- A small plate that carries the maker's mark on the front of a rack unit's cover.
- It sits on flat painted steel with no holes provided for fixing it; a stud is welded to the back of the steel at the badge's centre.
- Space: a 20 mm square on the face, beside a lock whose head stands 2 mm proud. The badge should not stand higher than the lock. It may lap the edge of a neighbouring vent.
- Loads: wiping, and hands brushing past. Indoor air.
- The mark's printed or applied surface should be protected from rubbing.
- Quantity: 50,000 a year.

With no holes to use, the badge is stuck on, so its back is one flat face, 18 mm square. That leaves 1 mm to the limit on every side.

It is injection moulded in polycarbonate, gated at one edge. It is 1.4 mm thick and stays below the lock's head. The front field is sunk 0.3 mm inside a rim 0.6 mm wide, so a flat, stiff thing passing over the badge meets the rim before the mark. A fingertip does not: it touches over some 10 mm, the field is 16.8 mm wide, and so the finger, or a cloth under it, reaches the floor and would rub a bare mark. The rim alone does not protect the mark from wiping, so a clear, hard UV-cured lacquer suited to polycarbonate covers it. The lacquer is about 0.02 mm thick and still lies well below the rim. The 1.1 mm left under the field keeps the wall nearly even. The corners are rounded by 0.6 mm.

The part in CadQuery (millimetres):

```python
"""Badge."""

import cadquery as cq

BADGE = 18
BADGE_T = 1.4
BADGE_RIM = 0.6
BADGE_SINK = 0.3

badge = (
    cq.Workplane("XY")
    .box(BADGE, BADGE, BADGE_T, centered=(True, True, False))
    .edges("|Z")
    .fillet(0.6)
)

# sunk field inside a narrow rim; clear hard lacquer, about 0.02 thick, covers the mark
field = (
    cq.Workplane("XY", origin=(0, 0, BADGE_T - BADGE_SINK))
    .box(
        BADGE - 2 * BADGE_RIM,
        BADGE - 2 * BADGE_RIM,
        BADGE_T,
        centered=(True, True, False),
    )
    .edges("|Z")
    .fillet(0.3)
)

result = badge.cut(field)
```
